This wall closes the outer end of a robot's electronics bay and carries the shoulder drive. Positions in mm are sideways from the shoulder's axis and down from the deck's underside.

- Shoulder housing, from outside: axis 72 down, 105.88 spigot, 132 flange, eight M6 threads on a 119 circle, the first 22.5° from the vertical.
- Two bay plates, 14 thick at their ends, which reach from the deck to 235 down: M5 threads at ±115, 63 and 171 down.
- Shelf, 10 thick: M5 threads at ±60, 194 down.
- Deck, 16 thick: countersunk M6 holes at ±72, 7.5 outward from the bay plates' ends.
- Leads pass at ±94, 32 down, in grommets for a 16 hole in a 2.5 wall.
- The drive reacts with up to 217 N m about its axis.
- The arm turns close outside, so no screw head may stand proud there.
- Keep it light. Two a year.

The wall has to pass 217 N m from a round housing into two plates at its edges. Over the 230 mm between the edge screws that makes 940 N a side, or 470 N for each M5. At the housing, the eight M6 screws share 217 / (0.0595 × 8) = 460 N each.

I mill it from 15 mm thick 6061. The deck's M6 threads then sit in the middle of the top edge, with 4.5 mm on either side, and the 106 mm bore guides the spigot over a good length. The housing's screws go in from inside. Those to the bay plates and the shelf are counterbored or countersunk from outside, so nothing stands proud.

Metal stays where force flows: around the bore, at the edges and behind the shelf. Elsewhere, pockets from the inner side leave a 2.5 mm skin. They also give the grommets their wall, since the 16 mm lead holes lie inside two of them.

The model, in FreeCAD:

```python
"""End wall. x runs outward from the robot's middle, with the bay plates' ends at 325; y runs sideways from the shoulder's axis, and z up from the deck's underside."""

import math
import FreeCAD as App
import Part
from FreeCAD import Vector

LEAD = 0.5  # lead-in chamfer
CLEARANCE = {3: 3.4, 4: 4.5, 5: 5.5, 6: 6.6, 8: 9, 10: 11, 12: 13.5}
COUNTERBORE = {4: 8, 5: 10, 6: 11, 8: 15}
PITCH = {3: 0.5, 4: 0.7, 5: 0.8, 6: 1, 8: 1.25, 10: 1.5, 12: 1.75}
SUNK_HEAD = 2.24  # diameters across
DECK_X, DECK_T = 340, 16
DECK_SKIN = 2.5  # over the pockets
FRAME_Y = 108  # inner faces of the bay plates
BAY_T, BAY_RIM = 10, 4
DECK_Y = FRAME_Y + BAY_T
WALL_X = 325
BAY_BOTTOM = -235
SIDE_BOSSES = (-63, -171)
AMP_SHELF_TOP = -189
AMP_SHELF_T = 10
ARM_LEADS = (94, -32)
SHOULDER_Z = -72
SHOULDER_SPIGOT = 106
SHOULDER_CIRCLE = 119
X = Vector(1, 0, 0)
Z = Vector(0, 0, 1)
BOTH = (-1, 1)


def polar(radius, angle):
    return radius * math.cos(math.radians(angle)), radius * math.sin(math.radians(angle))


def bolt_circle(d, count, x, z, start=0):
    """Places around an axis along x, at height z."""
    points = [polar(d / 2, start + 360 * k / count) for k in range(count)]
    return [Vector(x, u, z + v) for u, v in points]


def pocket(corners, depth, radius):
    """A prism of corners (y, z) from the wall's inner face, with its corners rounded."""
    points = [Vector(WALL_X, y, z) for y, z in corners]
    prism = Part.Face(Part.makePolygon(points + points[:1])).extrude(X * depth)
    return prism.makeFillet(radius, [e for e in prism.Edges if e.BoundBox.XLength > depth / 2])


def drill(places, d, depth, way=X):
    """Holes that open toward way."""
    return [Part.makeCylinder(d / 2, depth, p - way * depth, way) for p in places]


def countersink(places, d):
    return [Part.makeCone(0, d / 2, d / 2, p - X * (d / 2), X) for p in places]


def seat(places, d, depth):
    """A bored or reamed hole with its lead-in."""
    return drill(places, d, depth) + [Part.makeCone(d / 2, d / 2 + LEAD, LEAD, p - X * LEAD, X) for p in places]


def thread(places, d, depth, way):
    return drill(places, d, depth, way) + drill(places, d - PITCH[d], depth + 2 * PITCH[d], way)


def fore_and_aft(places):
    return places + [Vector(p.x, -p.y, p.z) for p in places]


WALL_TO_BAY = [Vector(DECK_X, -FRAME_Y - (BAY_T + BAY_RIM) / 2, z) for z in SIDE_BOSSES]
WALL_TO_SHELF = [Vector(DECK_X, -60, AMP_SHELF_TOP - AMP_SHELF_T / 2)]
DECK_TO_WALL = [Vector((WALL_X + DECK_X) / 2, -72, 0)]
SHOULDER_SCREWS = bolt_circle(SHOULDER_CIRCLE, 8, DECK_X, SHOULDER_Z, 22.5)

half, thick = DECK_Y + BAY_RIM, DECK_X - WALL_X
wall = Part.makeBox(thick, 2 * half, -BAY_BOTTOM, Vector(WALL_X, -half, BAY_BOTTOM))

cuts = seat([Vector(DECK_X, 0, SHOULDER_Z)], SHOULDER_SPIGOT, thick)
for s in BOTH:  # pockets
    corners = [(s * y, z) for y, z in ((2.5, -141), (42, -141), (70, -110), (70, -52), (82, -40), (82, -17), (106, -17), (106, -72), (118, -84), (118, -150), (106, -162), (106, -186), (2.5, -186))]
    cuts.append(pocket(corners, thick - DECK_SKIN, 8))
    cuts += drill([Vector(DECK_X, s * ARM_LEADS[0], ARM_LEADS[1])], 16, thick)  # the arm's leads
low, high = BAY_BOTTOM + 5, -202
cuts.append(pocket([(-118, low), (118, low), (118, high), (-118, high)], thick - DECK_SKIN, 8))

cuts += drill(SHOULDER_SCREWS, CLEARANCE[6], thick)
cuts += drill(fore_and_aft(WALL_TO_BAY), CLEARANCE[5], thick)
cuts += drill(fore_and_aft(WALL_TO_BAY), COUNTERBORE[5], 5.5)
cuts += drill(fore_and_aft(WALL_TO_SHELF), CLEARANCE[5], thick)
cuts += countersink(fore_and_aft(WALL_TO_SHELF), SUNK_HEAD * 5)
cuts += thread(fore_and_aft(DECK_TO_WALL), 6, math.ceil(30 - DECK_T + 2 * PITCH[6]), Z)

result = wall.cut(cuts).removeSplitter()
Part.show(result)
```
